A forward-looking camera rides on the bow bar of an uncrewed boat, in spray and sun. Design its housing; two a year.

The datum is where the camera's level axis meets the bar's front face.

- The bar is 20 mm high, and its face looks 12° downwards. A slot for M5 nuts runs along it. The screws go in from inside the housing, on sealing washers 14 mm in diameter.
- The camera board is 50 × 50 mm, with two screw holes 14 mm above and below the axis. Its lens stands 16 mm ahead of the board's back, and it has lamps round the lens.
- At least 12 mm must stay free behind the board for screw heads and the lead.
- A flat clear window, 3 mm thick, closes the front on a 1 mm rubber seal.
- A 4 mm lead leaves at one side and is potted in.
- Small tapping screws of 2.9 mm hold board and window.

The camera must look level from a bar face that leans 12°, so I build the angle into the back of the housing instead of adding a wedge. Printing in PA12 makes the leaning back, the inner posts and the box in one piece.

Outside it is 68 mm square, with 7 mm walls. That leaves 54 mm inside for the 50 mm board, and enough wall for the window screws' 2.3 mm pilot holes, one in the middle of each side. The wall's front edge is also the seal's land.

Two 7 mm posts carry the board 24 mm ahead of the datum. Behind it there is room for the two M5 screws, 34 mm apart through the 5 mm back, and for the lead's 5 mm hole. The lens ends at 40 mm, so a depth of 42 mm keeps it off the window.

CAD program (CadQuery, mm):

```python
"""Camera housing. Looks along +z; its back leans to lie on the bow bar."""

import math
import cadquery as cq

half = 10
lug = 5
m5 = 5.5
pilot = 2.3
boom_slope = 12
housing_size = 68
housing_depth = 42
housing_corner = 12
housing_wall = 7
housing_screw_x, module_screw_z, module_seat, camera_lead = 17, 14, 24, 16
window_screws = [(s * (housing_size - housing_wall) / 2 * a, s * (housing_size - housing_wall) / 2 * (1 - a)) for a in (0, 1) for s in (-1, 1)]
module_screws = [(0, y) for y in (-module_screw_z, module_screw_z)]


def sin(degrees):
    return math.sin(math.radians(degrees))


def cos(degrees):
    return math.cos(math.radians(degrees))


def block(size, corner, lift):
    """A rounded square block, cut off along the back at a height of lift above it."""
    below = cq.Workplane(back).workplane(offset=lift).rect(2 * housing_size, 2 * housing_size).extrude(-housing_size)
    return (
        cq.Workplane("XY", origin=(0, 0, -half))
        .rect(size, size)
        .extrude(housing_depth + half)
        .edges("|Z")
        .fillet(corner)
        .cut(below)
    )


def pilots(points, z):
    """Screw holes, 10 deep from height z."""
    return cq.Workplane("XY", origin=(0, 0, z)).pushPoints(points).circle(pilot / 2).extrude(-10)


back = cq.Plane(origin=(0, 0, 0), xDir=(1, 0, 0), normal=(0, -sin(boom_slope), cos(boom_slope)))
inside = housing_size - 2 * housing_wall
posts = cq.Workplane("XY", origin=(0, 0, -half)).pushPoints(module_screws).circle(7 / 2).extrude(module_seat + half)
room = block(inside, housing_corner - housing_wall, lug).cut(posts)

bar_screws = (
    cq.Workplane(back)
    .workplane(offset=-1)
    .pushPoints([(-housing_screw_x, 0), (housing_screw_x, 0)])
    .circle(m5 / 2)
    .extrude(lug + 2)
)
# the lead is potted in
lead = cq.Workplane("YZ", origin=(20, -camera_lead, camera_lead)).circle(5 / 2).extrude(housing_size - 20)

result = (
    block(housing_size, housing_corner, 0)
    .cut(room)
    .cut(bar_screws)
    .cut(pilots(module_screws, module_seat))
    .cut(pilots(window_screws, housing_depth))
    .cut(lead)
)
```
